We need the right half of the cover over a home exerciser's belt drive and mains supply, flame retardant to V-0, 20,000 a year. In mm forward and up from the crank axis, and out from the middle plane, the whole cover encloses a 305 pulley and a 270 flywheel centred at (322, -74) with its axle ending 43 out, and clears a 54 bearing housing ending 56 out, a turning disc of radius 262 starting 64 out, a 19 crank pin that turns with it at radius 229 and starts 61 out, and an inlet plate at x -197, 32 out and up to y -192. It fixes to M4 threads in a beam (top at y -249, side 38.1 out) at x -165, 170 and 440, y -262, to another in a column's face, 29 out, at (0, 66), and to the left half's screw bosses, ending at the middle plane, at (385, 62), (80, 221), (-180, 151) and (-221, -80).

A large, closed, flame-retardant shell at this volume suits injection moulding in V-0 ABS, with an even 3 mm wall.

The shape follows what lies inside. A round drum of 274 mm radius stands 58 mm out, 6 mm short of the turning disc and 3 mm short of the crank pin's end. A lower nose reaches forward over the flywheel. It is 48 mm deep, which leaves 2 mm between its inside and the axle's end. Both narrow outward, so the shell leaves the mould.

Four tapering wells sink to the middle plane, so short screws reach the other half's bosses through a 3 mm floor. A fifth well stops on the column's face and sets the shield upright. Two lips lie against the beam's side, with 5.5 mm holes that give the M4 screws some room.

The 70 mm centre hole leaves 8 mm round the bearing housing. Further openings clear the beam and the inlet plate. The sprue sits on the face that the disc hides.

The part in CadQuery (millimetres):

```python
"""Right shield."""

from math import cos, radians, sin, tan
import cadquery as cq


def polar(r, angle, centre=(0, 0)):
    return centre[0] + r * cos(radians(angle)), centre[1] + r * sin(radians(angle))


WALL = 3
M4_HOLE = 4.5
BEAM = (76.2, 50.8, 4)
BEAM_Z = 80
BEAM_TOP = BEAM_Z + BEAM[1] / 2
CRANK = (263, 354)
CRANK_COLUMN = (76.2, 38.1, 3)
COLUMN_Y = -10
DRUM_RADIUS, DRUM_HALF, NOSE_HALF, SHIELD_FOOT = 274, 58, 48, 102 - CRANK[1]
NOSE = [(-205, SHIELD_FOOT), (482, SHIELD_FOOT), (482, 37), (136, 236), (-205, 0)]
SHIELD_LIPS, LIP_DEPTH, LIP_SCREWS = [(-203, -135), (140, 478)], 18, [(x, SHIELD_FOOT - 10) for x in (-165, 170, 440)]
SHIELD_WELLS = [(385, 62), *(polar(235, a) for a in (70, 140, 200))]
COLUMN_SCREW, COLUMN_FACE = (0, 66), CRANK_COLUMN[1] / 2 - COLUMN_Y  # sets the shields upright on the crank column


def pierce(places, d):
    return cq.Workplane("XY").pushPoints(places).circle(d / 2).extrude(200, both=True)


def block(x0, x1, y0, y1, z0, z1, taper=0):
    """A rectangle raised from z0 to z1; it narrows on the way by its taper."""
    return (
        cq.Workplane("XY", origin=((x0 + x1) / 2, (y0 + y1) / 2, z0))
        .rect(x1 - x0, y1 - y0)
        .extrude(z1 - z0, taper=taper)
    )


def peg(place, d, z0, z1, draft=0.6):
    """A round boss or hole, d across at z0, which widens toward z1."""
    r = d / 2 + (z1 - z0) * tan(radians(draft))
    return cq.Workplane(obj=cq.Solid.makeCone(d / 2, r, z1 - z0, cq.Vector(*place, z0)))


def nose(inset):
    wire = cq.Wire.makePolygon([cq.Vector(x, y, 0) for x, y in NOSE], close=True)
    wire = wire.fillet2D(35, [v for v in wire.Vertices() if v.X > 480 and v.Y > 0])
    wire = wire.fillet2D(5, [v for v in wire.Vertices() if v.Y < SHIELD_FOOT + 1])
    if inset:
        wire = wire.offset2D(-inset, "intersection")[0]
    return cq.Workplane(obj=wire).toPending().extrude(NOSE_HALF - inset, taper=2)


def shield_body(inset):
    drum = cq.Solid.makeCone(DRUM_RADIUS - inset, DRUM_RADIUS - inset - 2, DRUM_HALF - inset)
    body = cq.Workplane(obj=drum).union(nose(inset))
    for place in SHIELD_WELLS:
        body = body.cut(peg(place, 10 + 2 * inset, WALL + 0.1 - inset, DRUM_HALF))
    return body.cut(peg(COLUMN_SCREW, 10 + 2 * inset, COLUMN_FACE + WALL - inset, DRUM_HALF))


SHIELD_OPENINGS = [
    (-290, 495, -290, BEAM_TOP + 2.5 - CRANK[1], 0, BEAM[0] / 2),
    (-215, -195, -260, 166 - CRANK[1], 0, 33),
]  # beam, inlet

piece = shield_body(0).cut(shield_body(WALL))
for x0, x1 in SHIELD_LIPS:
    lip = block(x0, x1, SHIELD_FOOT - LIP_DEPTH, SHIELD_FOOT + WALL, BEAM[0] / 2, BEAM[0] / 2 + WALL)
    piece = piece.union(lip.edges("|Z").fillet(2))
for opening in SHIELD_OPENINGS:
    piece = piece.cut(block(*opening, taper=1))
piece = piece.cut(pierce([*SHIELD_WELLS, COLUMN_SCREW], M4_HOLE))
piece = piece.cut(pierce(LIP_SCREWS, 5.5))
piece = piece.cut(pierce([(0, 0)], 70))

result = piece
```
